- Earths a hot-swap drive carrier to the cage lid above it, before the drive's plug meets in the last 4.5 mm of travel. It also presses the carrier onto the bay's floor and closes the gap over the drive.
- Datum: the rear face of the carrier's front shield, level with the drive's middle. x runs rearward, z toward the lid, y across.
- Shield: 2.3 mm holes at (y, z) = (−20, 0) and (17.4, −5.2) mm, for 2 mm screws with heads 0.8 mm high.
- Drive: front face at x 1.14 mm, top at z 7.5 mm, 69.85 mm wide.
- Lid: underside at z 8.55 mm, flat from its front edge at x 7.6 mm to x 20 mm.
- The carrier slides in along +x and is swapped many times. Total press at most 40 N.
- Needed: 200,000 a year, two per blade.

Only 1.05 mm lies between drive and lid, so the contact has to be thin strip that bends along the travel. I stamp it from 0.3 mm stainless 301, which is springy and needs no plating, with bends of six thicknesses.

Two ears are clamped under the screw heads. The strip then folds over the drive's front edge and splits into nine fingers, each 6 mm wide with 1 mm between. Together they span 62 mm, most of the gap.

Each finger's crest stands 0.28 mm above the lid's underside. The fingers are 9 mm long to the crest, but a comb held by the two ears alone gives at the ears first. With a web that ends at z 5 mm, the ears are 4.6 mm wide and free for 3 and 8.2 mm above their screw heads, so together they resist turning with 190,000 × 4.6 × 0.3³ / 12 × (1/3 + 1/8.2) = 900 N mm per radian. At the crest, 12.5 mm behind the web, that is 12.5² / 900 = 0.17 mm per newton, and fold and fingers add 0.04 mm.

Such a comb presses with only 0.28 / 0.21 = 1.3 N in all. That is less than the drive's own weight of 2 N, and too little to earth the carrier reliably or hold it on the floor. So the web reaches 1 mm lower, to z 4 mm, and eight laser welds, each 3 mm long, hold it to the shield at z 5 mm. They are 7.8 mm apart, from y = −26.5 to 28 mm, and lie between the shield's vents; the longer web covers another 6% of the vents' area. The flat of the web is only 2 mm high there, too little for ordinary spot welds. I ask the tray's designer to have the black finish brushed off the shield's rear face from z 4 to 6 mm, and the comb welded on before anything else is fitted.

Each finger gives 0.35 mm per newton, 0.1 mm of it in itself and the rest in fold and web. It presses with 0.28 / 0.35 = 0.8 N, and the comb with 7.2 N. The stress at the web is 6 × 0.8 × 12.5 / (7 × 0.3²) = 95 MPa, well within hard 301.

Behind the crest the tips dip 0.2 mm below the lid, so they slide under its edge. They touch about 7 mm before the carrier is home, ahead of the plug.

The part in CadQuery (millimetres):

```python
"""Carrier spring. A comb behind the shield. Its fingers press on the cage lid: they earth the drive before its plug meets, close the gap
over it and hold the rails on the bay's floor. x = 0 is at the lid's front edge, 7.64 mm behind the shield's rear face; z = 0 is level
with the drive's middle."""

import math

import cadquery as cq

THIN = 0.76
LID_Z = 46.05
BAY_Z = 37.5
DRIVE = (100.45, 69.85, 15)
NOSE_BACK = -8.4
NOSE_SCREWS = [(-20, 0), (17.4, -5.2)]
FINGER_T, FINGER_BEND, FINGER_PITCH, FINGER_COUNT, FINGER_PRESS = 0.3, 6, 7, 9, 0.3  # the bend's radius is in thicknesses


def bent(half, corners, t, r=1):
    """Sheet along a middle line, with an inside radius of r thicknesses."""
    points = [cq.Vector(*corner) for corner in corners]
    ways = [(b - a).normalized() for a, b in zip(points, points[1:])]
    sides = [cq.Vector(-way.y, way.x) * (t / 2) for way in ways]

    # where each bend starts and ends on the middle line, with the offsets to the sheet's face
    bends = []
    for p, u, v, m, n in zip(points[1:], ways, ways[1:], sides, sides[1:]):
        setback = (r + 0.5) * t * math.tan(u.getAngle(v) / 2)
        bends.append((p - u * setback, m, p + v * setback, n))

    def xz(point):
        return point.toTuple()[:2]

    outline = cq.Workplane("XZ").moveTo(*xz(points[0] + sides[0]))
    for a, m, b, n in bends:
        outline = outline.lineTo(*xz(a + m)).tangentArcPoint(xz(b + n), relative=False)
    outline = outline.lineTo(*xz(points[-1] + sides[-1])).lineTo(*xz(points[-1] - sides[-1]))
    for a, m, b, n in reversed(bends):
        outline = outline.lineTo(*xz(b - n)).tangentArcPoint(xz(a - m), relative=False)
    return outline.lineTo(*xz(points[0] - sides[0])).close().extrude(half, both=True)


t, half, lid = FINGER_T, FINGER_PITCH * FINGER_COUNT / 2 - 0.5, LID_Z - BAY_Z
web, top = NOSE_BACK + THIN, DRIVE[2] / 2 + 0.35 + t / 2

# the web reaches down to z = 4, for eight laser welds to the shield at z = 5, between its vents
spring = bent(
    half,
    [(web + t / 2, 4), (web + t / 2, top), (1, top), (5, lid + FINGER_PRESS - t / 2), (8.5, lid - 0.35)],
    t,
    FINGER_BEND,
)

# gaps between the fingers
gaps = (
    cq.Workplane("XY", origin=(3, 0, 7))
    .rarray(1, FINGER_PITCH, 1, FINGER_COUNT - 1)
    .rect(14, 1)
    .extrude(3)
)
spring = spring.cut(gaps)

# screw tabs
for y, z in NOSE_SCREWS:
    tab = (
        cq.Workplane("XY", origin=(web, y, z - 2.2))
        .box(t, 2 * 2.3, 6 - (z - 2.2), centered=(False, True, False))
        .edges("|X")
        .fillet(0.6)
    )
    spring = spring.union(tab)

holes = cq.Workplane("YZ", origin=(web, 0, 0)).pushPoints(NOSE_SCREWS).circle(2.3 / 2).extrude(t)
spring = spring.cut(holes)

result = spring
```
